This quadcopter's lower half keeps rain out; a frame inside carries the rotors. Datum: ground under the middle. The upper skin is glued on along a seam 409 mm high at the centre line, rising 3.8° to each side. Inside lie a 128 x 205 x 80 mm battery, loaded from the tail, and four 30 mm square tubes at 45°. Motor pods take over 470 mm out. M4 screws pass through: four on 100 x 80 mm in the belly, 294 high; four at 316 high, 118 ahead, 14 and 24 either side; four per side wall, 62 fore and aft at 332, 38 at 313. Each arm's floor needs a round-ended opening, 139 x 37 mm, centred 304 out. An air duct meets a 68 x 24 mm chin opening (seen from above), centred 190 ahead, and two 24 x 17 mm belly outlets, 53 either side and 117.5 ahead. The battery door's two M4 screws pass through the tail, 76 either side at 367; the nose panel's four M3 screws pass through the chin, 49 either side at 363 and 61 at 331. Round holes serve the lamps (five of 6.5 mm at 40 mm pitch in each arm's wall away from nose and tail, 9.5 mm under the seam, centred 345 out), the vents (two of 6 mm per side, 91 from the centre line at 363 and 371, in the front arms' walls beside the nose), the pilot's camera (10 mm, in the nose at 396.5), the gimbal's lead (10 mm, 118 ahead on the centre line), and a breather and a drain (6.5 mm, in the belly 110 and 94 behind the middle). A plate inside presses 131 N onto the belly. -10 to 40 °C; 120 a year.

The shell closes and seals but holds no rotor, so it can be thin and tough. I take polycarbonate with a 1.5 mm wall, which stands knocks in the cold. At 120 a year a forming tool is affordable, and an injection mould more than 700 mm across isn't.

Forming decides the shape. The body's sides lean 11° and the arms' 16°, so the shell lifts off its tool. The belly turns into the sides through a 40 mm radius and an 8 mm one, and the other outer edges are rounded too, because a sharp corner would stretch the sheet thin. A 4.5 mm flange follows the seam and gives the glue a flat land.

All openings are cut after forming. The tail opening is 134 mm wide, which leaves the battery 3 mm on each side. Holes for M4 are 4.5 mm. The belly is flat where the plate lies, so it bears on its face and not on an edge.

The part in build123d (millimetres):

```python
"""Lower shell."""

from functools import cache
from math import atan2, copysign, cos, radians, sqrt, tan
from build123d import *

GLUE = 0.15
CLEAR = {2.5: 2.9, 3: 3.4, 4: 4.5}  # clearance holes
ARM_END = 470
ARM_ANGLES = (225, 315, 135, 45)  # front left, front right, rear left, rear right
SKIN = 1.5
SEAM_Z, DIHEDRAL = 409, 3.8
FLANGE, RIM_BLEND = 4.5, (22, 15)  # at the front and the rear root of the arms
NOSE_Y, TAIL_Y, BODY_HALF = -250, 226, 97  # lengths fore and aft
BODY_PLAN = [(-54, NOSE_Y, 72), (54, NOSE_Y, 72), (BODY_HALF, -140, 200), (BODY_HALF, TAIL_Y, 32), (-BODY_HALF, TAIL_Y, 32), (-BODY_HALF, -140, 200)]
BODY_DRAFT = {1: 35, -1: 11}  # above and below the seam
WING_DRAFT = {1: 30, -1: 16}
WING_EDGE, ROOT_BLEND = {1: 14, -1: 6}, {1: 11, -1: 7}
BACK_EDGE, BILGE_EDGE, END_EDGE, FLANGE_ROOT = 14, 8, 4, 2.5
ARM_HALF, ARM_TAPER = 28, 0.042
WAIST_X, WAIST_R, NECK_END = 126, 70, 505
WING_TOP_Z, WING_TOP_SLOPE = 442, 0.02
WING_FLOOR_Z = 350
WING_BOTTOM = [(-20, WING_FLOOR_Z, 0), (104, WING_FLOOR_Z, 6), (117, 372, 40), (150, 386, 90), (420, 424, 0)]  # x, z, radius
CROWN_ROWS = [(-262, 420, 409), (-220, 446, 426), (-170, 462, 433), (-100, 469, 436), (0, 470, 437), (120, 466, 437), (190, 449, 430), (240, 431, 420)]  # y, crest, shoulder
CROWN_SHAPE = [(0, 1), (8, 0.93), (19, 0.71), (38, 0.43), (58, 0.26), (82, 0.11), (110, 0)]  # x, share of the crest's height
BELLY_Z, FRONT_BELLY_Z, BELLY_STEP = 294, 316, -106
BELLY_FLAT, BILGE_R = 52, 40
CHIN_TOP, CHIN_ANGLE = (0, -244, 385), 31
TAIL_FOOT, TAIL_ANGLE = (0, 152, BELLY_Z), 56
LEG_SEAT_Z, LEG_SCREWS = 326, [(-62, 6), (62, 6), (-38, -13), (38, -13)]  # on the side wall
ESC_ALONG = 304
LID_SIZE = (136, 34, 3)
LID_PLAY = 0.35
LID_LIP = 1
PAYLOAD_HOLES = (40, 50)
OUTLET_AT, OUTLET_SIZE = (53, -117.5), (24, 17)
NOSE_SCREWS = [(49, -42), (61, -104)]
CHIN_OPENING = [(34, -202, 7), (34, -178, 7)]
SLIT = (87.5, 367, 3.5, 16)
EYE_Z, EYE_D = 396.5, 10
BREATHER_Y = 110
DRAIN_Y = 94
HOLE_REACH = 9
DOOR_OPENING = [(67, 157.5, 6.5), (67, 216.5, 6.5)]
DOOR_SCREW = (76, 88)
LAMP_ALONG = 345
LAMP_DROP = 9.5
LEDS = 5
LED_PITCH = 40
BEAM_SCREWS = [(x, -118) for x in (-24, -14, 14, 24)]
PORT_LEAD_D = 10


def slope(angle):
    return tan(radians(angle))


def outline(corners, inset=0.0):
    """A closed wire through corners (x, y, radius), listed counter-clockwise, moved inward by inset."""
    points, arcs = [Vector(x, y) for x, y, _ in corners], []
    for k, point in enumerate(points):
        come, go = (point - points[k - 1]).normalized(), (points[(k + 1) % len(points)] - point).normalized()
        turn = atan2(come.cross(go).Z, come.dot(go))
        point += Vector(-come.Y - go.Y, come.X + go.X) * (inset / (1 + come.dot(go)))
        reach = max(corners[k][2] - inset * copysign(1, turn), 1) * tan(abs(turn) / 2) if corners[k][2] else 0
        arcs.append((point - come * reach, come, point + go * reach))
    edges = []
    for (start, way, end), following in zip(arcs, arcs[1:] + arcs[:1]):
        if (end - start).length > 1e-6:
            edges.append(Edge.make_tangent_arc(start, way, end))
        edges.append(Edge.make_line(end, following[0]))
    return Wire(edges)


def both_sides(half):
    """The corners of a symmetric outline from those of its right half, listed from bottom to top."""
    return [*half, *[(-x, y, r) for x, y, r in reversed(half)]]


def eased(rows, value):
    """The row at value, on curves that pass through the given rows and never overshoot them."""
    rows = sorted(rows)
    rates = [[(v - u) / (b[0] - a[0]) for u, v in zip(a, b)] for a, b in zip(rows, rows[1:])]
    slopes = [rates[0], *([2 * p * q / (p + q) if p * q > 0 else 0 for p, q in zip(a, b)] for a, b in zip(rates, rates[1:])), rates[-1]]
    k = min(max(sum(row[0] <= value for row in rows) - 1, 0), len(rows) - 2)
    step = rows[k + 1][0] - rows[k][0]
    t = min(max((value - rows[k][0]) / step, 0), 1)
    return [(1 + 2 * t) * (1 - t) ** 2 * a + t * (1 - t) ** 2 * step * p + t * t * (3 - 2 * t) * b + t * t * (t - 1) * step * q
            for a, b, p, q in zip(rows[k], rows[k + 1], slopes[k], slopes[k + 1])]


def spaced(first, last, count):
    return [first + (last - first) * k / (count - 1) for k in range(count)]


def above(plane, low=0.0, high=1500.0):
    """All that lies between two heights over a plane."""
    return Solid.make_box(3000, 3000, high - low, Plane(plane.from_local_coords((-1500, -1500, low)), plane.x_dir, plane.z_dir))


def rod(plane, diameter, low, high):
    return Solid.make_cylinder(diameter / 2, high - low, plane.offset(low))


def one(shape):
    """The solid that a boolean leaves."""
    solids = shape.solids()
    return solids[0] if len(solids) == 1 else max(solids, key=lambda solid: solid.volume)


def corners_of(half_x, half_y, x=0.0, y=0.0):
    return [(x + sx * half_x, y + sy * half_y) for sy in (-1, 1) for sx in (-1, 1)]


def oblong(width, length, radius, x=0.0, y=0.0):
    """The corners of a rounded rectangle."""
    return [(x + sx * width / 2, y + sy * length / 2, radius) for sx, sy in ((-1, -1), (1, -1), (1, 1), (-1, 1))]


def prism(corners, plane, low, high, inset=0.0):
    return Solid.extrude(plane.offset(low) * Face(outline(corners, inset)), plane.z_dir * (high - low))


def mirrored(plane, sx, sy, turn_over=False):
    """The place of a plane's image on another side of the aircraft. A true image is left-handed, so its y is reversed, or its z if the piece is turned over."""
    image = lambda v: Vector(sx * v.X, sy * v.Y, v.Z)
    return Location(Plane(image(plane.origin), image(plane.x_dir), image(plane.z_dir) * (sx * sy if turn_over else 1)))


SEAM = Plane((0, 0, SEAM_Z), x_dir=(1, 0, slope(DIHEDRAL)), z_dir=(-slope(DIHEDRAL), 0, 1))  # of the right half
WING_TOP = Plane((0, 0, WING_TOP_Z), x_dir=(1, 0, WING_TOP_SLOPE), z_dir=(-WING_TOP_SLOPE, 0, 1))
CHIN = Plane(CHIN_TOP, x_dir=(1, 0, 0), z_dir=(0, -slope(CHIN_ANGLE), -1))  # z points out of the shell, y forward
TAIL = Plane(TAIL_FOOT, x_dir=(-1, 0, 0), z_dir=(0, slope(TAIL_ANGLE), -1))  # z points out of the shell, y up
SIDES = (Rot(0, 0, 180), Rot(0, 0, 0))  # left, right


def arm_edge(along, edge):
    """A point on the seam of the rear right arm, in the seam's plane: edge 1 faces the side bay, -1 the tail."""
    across = edge * (ARM_HALF + (ARM_END - along) * ARM_TAPER)
    return (along + across) / sqrt(2), (along - across) / sqrt(2)


def wing_plan():
    """Both arms of the right side and the waist between them."""
    (x0, y0), (x1, y1), root = arm_edge(0, 1), arm_edge(NECK_END, 1), arm_edge(60, -1)
    rear = [(WAIST_X, y0 + (y1 - y0) * (WAIST_X - x0) / (x1 - x0), WAIST_R), (x1, y1, 0), (*arm_edge(NECK_END, -1), 0), (*root, 0)]
    return [*[(x, -y, r) for x, y, r in reversed(rear)], *rear]


def flank(plan, side, depth, draft, wall=0.0, past=0.0):
    """The drafted body that rises (side 1) or hangs (side -1) from a plan on the seam."""
    return Solid.make_loft([Pos(0, 0, side * h) * (SEAM * outline(plan, wall / cos(radians(draft)) + h * slope(draft))) for h in (-past, depth)], ruled=True)


@cache
def wing(side, wall=0.0):
    """The arms of the right side, above or below the seam. With a wall: the room in them, which runs past the seam."""
    body = flank(wing_plan(), side, 33 if side > 0 else 68, WING_DRAFT[side], wall, past=wall > 0)
    if side > 0:
        body = one(body - above(WING_TOP, -wall))
    else:
        profile = Plane.XZ.offset(-450) * Face(outline([*WING_BOTTOM, (420, 480, 0), (-20, 480, 0)], wall))
        body = one(body & Solid.extrude(profile, (0, -900, 0)))
    lids = [f for f in body.faces() if f.geom_type != GeomType.BSPLINE and side * f.normal_at().Z > 0.55]
    walls = [f for f in body.faces() if f not in lids and f.center().X > 70 and f.center().X + abs(f.center().Y) < 660 and side * f.normal_at().Z > 0]
    return body.fillet(WING_EDGE[side] - max(wall, 0), [e for f in lids for e in f.edges() if any(e in w.edges() for w in walls)])


@cache
def crown(drop=0.0):
    """All that lies under the ridged back of the body."""
    sections = []
    for y in spaced(CROWN_ROWS[0][0], CROWN_ROWS[-1][0], 14):
        _, crest, shoulder = eased(CROWN_ROWS, y)
        right = [Vector(x, y, shoulder + (crest - shoulder) * share - drop) for x, share in CROWN_SHAPE]
        points = [*[Vector(-p.X, y, p.Z) for p in right[:0:-1]], *right]
        base = [points[-1], Vector(points[-1].X, y, 380), Vector(points[0].X, y, 380), points[0]]
        sections.append(Wire([Edge.make_spline(points, parameters=[p.X for p in points]), *Wire.make_polygon(base, close=False).edges()]))
    return Solid.make_loft(sections)


def belly(wall):
    """All that lies over the belly: a flat with round bilges."""
    corner = BELLY_FLAT + BILGE_R * slope(30)
    return prism(both_sides([(corner, BELLY_Z, BILGE_R), (corner + 160 / slope(60), BELLY_Z + 160, 0)]), Plane.XZ, -300, 300, wall)


def side_view(wall):
    """All that lies between the chin, which steps down to the belly behind the gimbal, and the tail."""
    chin = lambda z: (CHIN_TOP[1] + (CHIN_TOP[2] - z) / slope(CHIN_ANGLE), z)
    tail = lambda z: (TAIL_FOOT[1] + (z - BELLY_Z) / slope(TAIL_ANGLE), z)
    low, high = BELLY_Z - 10, SEAM_Z + 30
    return prism([(*chin(high), 0), (*chin(FRONT_BELLY_Z), 7), (BELLY_STEP, FRONT_BELLY_Z, 3), (BELLY_STEP + FRONT_BELLY_Z - low, low, 0), (*tail(low), 0), (*tail(high), 0)], Plane.YZ, -200, 200, wall)


def blended(shape, radius, first, second):
    """The shape with the edges rounded in which the faces of two bodies meet."""
    shells = first.shell(), second.shell()
    return shape.fillet(radius, [edge for edge in shape.edges() if (edge @ 0.5).X > 0 and abs(SEAM.to_local_coords(edge @ 0.5).Z) > 1 and all(shell.distance_to(edge @ 0.5) < 1e-3 for shell in shells)])


@cache
def fuselage(side, wall=0.0):
    """The body above or below the seam, to just past the middle."""
    body = one(flank(BODY_PLAN, side, 66 if side > 0 else 126, BODY_DRAFT[side], wall, past=wall > 0) & above(Plane.YZ, -1))
    for limit, radius in [(crown(1.06 * wall), BACK_EDGE)] if side > 0 else [(belly(wall), BILGE_EDGE), (side_view(wall), END_EDGE)]:
        body = blended(one(body & limit), radius - wall, body, limit)
    return body


@cache
def hull(side, wall=0.0):
    """Body and arms blended into one, right half."""
    body, arms = fuselage(side, wall), wing(side, wall)
    return blended(one(one(body + arms) & above(Plane.YZ)), ROOT_BLEND[side] + wall, body, arms)


def rim_plan(end):
    """The whole seam, seen from above, with arms that reach to end."""
    (x0, y0), (x1, y1), (nose_x, _, _), (_, cheek_y, _) = arm_edge(0, -1), arm_edge(end, -1), *BODY_PLAN[1:3]
    rise, spread = (y1 - y0) / (x1 - x0), (BODY_HALF - nose_x) / (cheek_y - NOSE_Y)
    edge = lambda x: y0 + rise * (x - x0)
    front = (nose_x - spread * (NOSE_Y + edge(0))) / (1 + spread * rise)
    rear = [wing_plan()[4], (*arm_edge(end, 1), 0), (x1, y1, 0)]
    return both_sides([BODY_PLAN[1], (front, -edge(front), RIM_BLEND[0]), *[(x, -y, r) for x, y, r in reversed(rear)], *rear, (BODY_HALF, edge(BODY_HALF), RIM_BLEND[1]), BODY_PLAN[3]])


@cache
def flange(side):
    """The bonding flange of the right half."""
    prism = Solid.extrude(Pos(0, 0, SEAM_Z - 20) * Face(outline(rim_plan(NECK_END), -FLANGE)), (0, 0, 70))
    return one(one(prism & above(SEAM, min(0, side * SKIN), max(0, side * SKIN))) & above(Plane.YZ))


def across_arm(along, sy=1):
    """A plane across a right arm; its z points outward."""
    return Plane((0, 0, 0), x_dir=(0, 0, 1), z_dir=(1, sy, 0)).offset(along)


@cache
def skin(side):
    """A whole skin as formed and trimmed, without its openings."""
    outside = blended(one(hull(side) + flange(side)), FLANGE_ROOT, hull(side), flange(side))
    right = one(outside - hull(side, SKIN) - above(across_arm(ARM_END)) - above(across_arm(ARM_END, -1)))
    return one(right + right.mirror(Plane.YZ))


QUARTERS = ((-1, -1), (1, -1), (-1, 1), (1, 1))  # signs of x and y, in the order of the arms
FLIP = Rot(180, 0, 0)


def flank_plane(start, end, draft):
    """The outer face of the lower shell under a straight stretch of the right seam; x runs from start to end, z points out."""
    along = (Vector(*end) - Vector(*start)).normalized()
    a, b = SEAM.from_local_coords(start), SEAM.from_local_coords(end)
    under = SEAM.from_local_coords(Vector(*start) + Vector(-along.Y, along.X) * slope(draft)) - Vector(0, 0, 1)
    return Plane(a, x_dir=b - a, z_dir=(under - a).cross(b - a))


LAMP = flank_plane(arm_edge(LAMP_ALONG, 1), arm_edge(ARM_END, 1), WING_DRAFT[-1])
SIDE_WALL = flank_plane((BODY_HALF, 0), (BODY_HALF, 1), BODY_DRAFT[-1])
LEG_SEAT = SIDE_WALL.shift_origin(SIDE_WALL.from_local_coords((0, (LEG_SEAT_Z - SIDE_WALL.origin.Z) / SIDE_WALL.y_dir.Z)))
FLOOR_RISE = (WING_BOTTOM[-1][1] - WING_BOTTOM[-2][1]) / (WING_BOTTOM[-1][0] - WING_BOTTOM[-2][0])
LID_X = ESC_ALONG / sqrt(2)
LID = Plane((LID_X, LID_X, WING_BOTTOM[-2][1] + FLOOR_RISE * (LID_X - WING_BOTTOM[-2][0])), (1, 1, FLOOR_RISE), (-FLOOR_RISE, 0, 1)).offset(SKIN + GLUE)
LIDS = [mirrored(LID, *signs) for signs in QUARTERS]  # on the arms' floors; x points outward, z into the arm
LED_X = [LED_PITCH * (k - (LEDS - 1) / 2) for k in range(LEDS)]
OUTLETS = [oblong(*OUTLET_SIZE, 6.5, sx * OUTLET_AT[0], OUTLET_AT[1]) for sx in (-1, 1)]


def lower_holes():
    """What the jig drills in the lower shell."""
    under = lambda x, y, z: Pos(x, y, z) * FLIP
    cheek = Plane((SLIT[0], -133, SLIT[1]), z_dir=(0, -1, 0))
    holes = [(mirrored(LAMP.shift_origin(LAMP.from_local_coords((x, -LAMP_DROP))), *signs), 6.5) for signs in QUARTERS for x in LED_X]
    holes += [(side * LEG_SEAT.location * Pos(x, y), CLEAR[4]) for side in SIDES for x, y in LEG_SCREWS]
    holes += [(under(x, y, BELLY_Z), CLEAR[4]) for x, y in corners_of(*PAYLOAD_HOLES)]
    holes += [(under(x, y, FRONT_BELLY_Z), CLEAR[4]) for x, y in BEAM_SCREWS]
    holes += [(CHIN.location * Pos(sx * x, y), CLEAR[3]) for sx in (-1, 1) for x, y in NOSE_SCREWS]
    holes += [(TAIL.location * Pos(sx * DOOR_SCREW[0], DOOR_SCREW[1]), CLEAR[4]) for sx in (-1, 1)]
    holes += [(Pos(sx * 3.5, 0, dz) * mirrored(cheek, sx, 1), 6) for sx in (-1, 1) for dz in (-4, 4)]
    holes += [(Location(Plane((0, NOSE_Y + 2, EYE_Z), z_dir=(0, -1, 0))), EYE_D), (under(0, BEAM_SCREWS[0][1], FRONT_BELLY_Z), PORT_LEAD_D)]
    holes += [(under(0, y, BELLY_Z), 6.5) for y in (BREATHER_Y, DRAIN_Y)]
    return [(Plane(place), d) for place, d in holes]


def lid_openings():
    """The openings under the speed controllers, seen from above."""
    with BuildSketch(mode=Mode.PRIVATE) as slot:
        SlotOverall(*(size + 2 * (LID_PLAY + LID_LIP + 0.15) for size in LID_SIZE[:2]))
    return [Pos(lid.position.X, lid.position.Y) * Rot(0, 0, angle) * slot.face() for lid, angle in zip(LIDS, ARM_ANGLES)]


with BuildPart() as part:
    add(skin(-1))
    add([prism(plan, Plane.XY, BELLY_Z, SEAM_Z - 10) for plan in (both_sides(CHIN_OPENING), both_sides(DOOR_OPENING), *OUTLETS)], mode=Mode.SUBTRACT)
    add([Solid.extrude(opening, (0, 0, SEAM_Z + 5)) for opening in lid_openings()], mode=Mode.SUBTRACT)
    add([rod(plane, d, -HOLE_REACH, HOLE_REACH) for plane, d in lower_holes()], mode=Mode.SUBTRACT)

result = part.part
```
